Please design the middle housing of a servo motor. It joins two end castings whose joint faces are 81 mm apart, and it holds the stator core.

From the front joint face: the steel core is 122.1 mm across and lies from 11 to 75 mm. Each casting enters by a 5 mm long spigot for a 122 mm bore, sealed by an O-ring. Each is held by four M5 screws that reach 13 mm in, at (-33, 59.5) mm from the axis, seen from the rear, and at its three quarter turns.

The core passes on 28.7 N m of peak torque and about 150 W of heat. The rear casting brings 396 N across the axis, 150 mm behind the front face. Core and housing may reach 110 °C, in a washdown area with air up to 40 °C. Stay inside a 145 mm square. We need 12,000 a year.

The section is the same from end to end, so I extrude it in 6063-T6, saw it and bore it. That avoids casting draft in a long bore. The tube is 128 mm outside with a 3 mm wall. The rear load's moment, 396 × 150 = 59 N m, stresses it by under 2 MPa.

Eight ribs reach a 130 mm square. Four are solid enough for M5 threads 15 mm deep at both ends; the other four are split into three fins to shed heat.

The core seats against a shoulder of 120 mm bore, with an undercut to clear its corner. Bored to 122 mm, the frame grips the core with 0.1 mm of interference. About 75 K of warming uses that up, since aluminium outgrows steel. So only two lands grip, and between them the bore is relieved by 0.1 mm a side over 36 mm, to hold adhesive. At peak torque that bond sees 470 N over 13,800 mm², 0.03 MPa. Heat is harder on it: from 20 to 110 °C a free frame outgrows the core by 0.06 mm a side, and a film that had set cold would have to hold the 3 mm wall back. That pulls on it with up to 70,000 × 3 × 0.06 / 62.5² = 3 MPa, a hundred times the torque's stress, just when it is hot and weakest. So the adhesive must be a class H epoxy, cured at 130 °C; below that, the frame squeezes it instead.

The model, in FreeCAD:

```python
"""Frame."""

import FreeCAD as App
import Part
from FreeCAD import Vector
from math import cos, hypot, radians, sin, tan

DRAFT = 1
STOCK = 0.5
LEAD = 0.5  # lead-in chamfer
SIDES = (0, 90, 180, 270)  # top, left, bottom, right, seen from the rear
PITCH = {2: 0.4, 2.5: 0.45, 3: 0.5, 4: 0.7, 5: 0.8}
FLANGE = 130
HALF = FLANGE / 2
BODY_R, FRAME_START, FRAME_END = 64, 18, 99
FRAME_LONG = FRAME_END - FRAME_START
RIB_AT, RIB_WIDE, RIB_ROOT = 33, 12, 48
FLUTES, FLUTE_PITCH, FLUTE_R = 4, 2.4, 0.7
RIB_FIN, RIB_GAP_DEEP = 1.8, (7, 9.5)
TIE = (-RIB_AT, 59.5)  # the M5 screws that hold the end castings to the frame
TIE_THREAD = 15
SPIGOT_LONG = 5
STATOR_R = 61
STACK = 64
STACK_X = 29
SHOULDER_R = 60
SHOULDER_LONG = 3
LAND = 12
LAND_RAMP = 2
BOND_R = 61.1
UNDERCUT_R, UNDERCUT_LONG = 61.4, 2  # clears the corner at the shoulder

ORIGIN, X, Z = Vector(0, 0, 0), Vector(1, 0, 0), Vector(0, 0, 1)


def lean(length, angle=DRAFT):
    return length * tan(radians(angle))


def polar(r, angle):
    return r * cos(radians(angle)), r * sin(radians(angle))


def turned(point, angle):
    c, s = polar(1, angle)
    return point[0] * c - point[1] * s, point[0] * s + point[1] * c


TIES = [turned(TIE, side) for side in SIDES]
DRILL_PAST = 2  # pitches of drilled hole under each blind thread


def section(points):
    """Half a section, as (radius, z), to revolve about z."""
    corners = [Vector(r, 0, z) for r, z in points]
    return Part.Face(Part.makePolygon(corners + corners[:1]))


def tapped_hole(d, depth):
    """The room of a blind thread under z = 0, with its core hole and drill point."""
    core, drilled = (d - PITCH[d]) / 2, depth + DRILL_PAST * PITCH[d]
    half = section([(0, 0), (d / 2, 0), (d / 2, -depth), (core, -depth), (core, -drilled), (0, -drilled - lean(core, 31))])
    return half.revolve(ORIGIN, Z, 360)


SHOULDER_Z = STACK_X - FRAME_START
BOND_FROM, BOND_TO = SHOULDER_Z + LAND + LAND_RAMP, SHOULDER_Z + STACK - LAND - LAND_RAMP
FRAME_BORE = [(STATOR_R + LEAD, FRAME_LONG), (STATOR_R, FRAME_LONG - 2 * LEAD), (STATOR_R, BOND_TO + LAND_RAMP), (BOND_R, BOND_TO), (BOND_R, BOND_FROM), (STATOR_R, BOND_FROM - LAND_RAMP),
              (STATOR_R, SHOULDER_Z + UNDERCUT_LONG), (UNDERCUT_R, SHOULDER_Z + UNDERCUT_LONG / 2), (UNDERCUT_R, SHOULDER_Z), (SHOULDER_R, SHOULDER_Z), (SHOULDER_R, SHOULDER_Z - SHOULDER_LONG),
              (STATOR_R, SPIGOT_LONG + LEAD), (STATOR_R, 2 * LEAD), (STATOR_R + LEAD, 0)]


def rib(x):
    """A rib with rounded corners, centred on x."""
    block = Part.makeBox(RIB_WIDE, HALF - RIB_ROOT, FRAME_LONG, Vector(x - RIB_WIDE / 2, RIB_ROOT, 0))
    return block.makeFillet(0.7, [e for e in block.Edges if abs(e.Length - FRAME_LONG) < 0.001])


def slot(x, wide, deep):
    """The room between two fins, with a round bottom."""
    left, right = x - wide / 2, x + wide / 2
    low, high = HALF - deep + wide / 2, HALF + 1
    sides = Part.makePolygon([Vector(right, low, 0), Vector(right, high, 0), Vector(left, high, 0), Vector(left, low, 0)])
    bottom = Part.Arc(Vector(left, low, 0), Vector(x, HALF - deep, 0), Vector(right, low, 0)).toShape()
    return Part.Face(Part.Wire(sides.Edges + [bottom])).extrude(Vector(0, 0, FRAME_LONG))


def frame_extrusion():
    """The extrusion: a tube with four fluted ribs for the screws and four ribs of three fins."""
    gap = (RIB_WIDE - 3 * RIB_FIN) / 2
    ribs = [rib(x) for x in (-RIB_AT, RIB_AT)]
    grooves = [Part.makeCylinder(FLUTE_R, FRAME_LONG, Vector(-RIB_AT + FLUTE_PITCH * (k - (FLUTES - 1) / 2), HALF, 0)) for k in range(FLUTES)]
    for way, deep in zip((-1, 1), RIB_GAP_DEEP):
        grooves.append(slot(RIB_AT + way * (gap + RIB_FIN) / 2, gap, deep))

    # the seam of the cylinder is turned to lie under a rib
    body = Part.makeCylinder(BODY_R, FRAME_LONG).rotated(ORIGIN, Z, 60)
    body = body.multiFuse([r.rotated(ORIGIN, Z, side) for side in SIDES for r in ribs]).removeSplitter()
    roots = [e for e in body.Edges
             if abs(e.Length - FRAME_LONG) < 0.001 and abs(hypot(e.CenterOfMass.x, e.CenterOfMass.y) - BODY_R) < 0.001]
    body = body.makeFillet(0.8, roots)
    body = body.cut([g.rotated(ORIGIN, Z, side) for side in SIDES for g in grooves])
    return body.cut(Part.makeCylinder(SHOULDER_R - STOCK, FRAME_LONG))


frame = frame_extrusion()
frame = frame.cut(section([(0, FRAME_LONG), *FRAME_BORE, (0, 0)]).revolve(ORIGIN, Z, 360))
thread = tapped_hole(5, TIE_THREAD)
thread_up = thread.rotated(ORIGIN, X, 180)
holes = [thread_up.translated(Vector(x, y, 0)) for x, y in TIES]
holes += [thread.translated(Vector(x, y, FRAME_LONG)) for x, y in TIES]
frame = frame.cut(holes)

result = frame
Part.show(result)
```
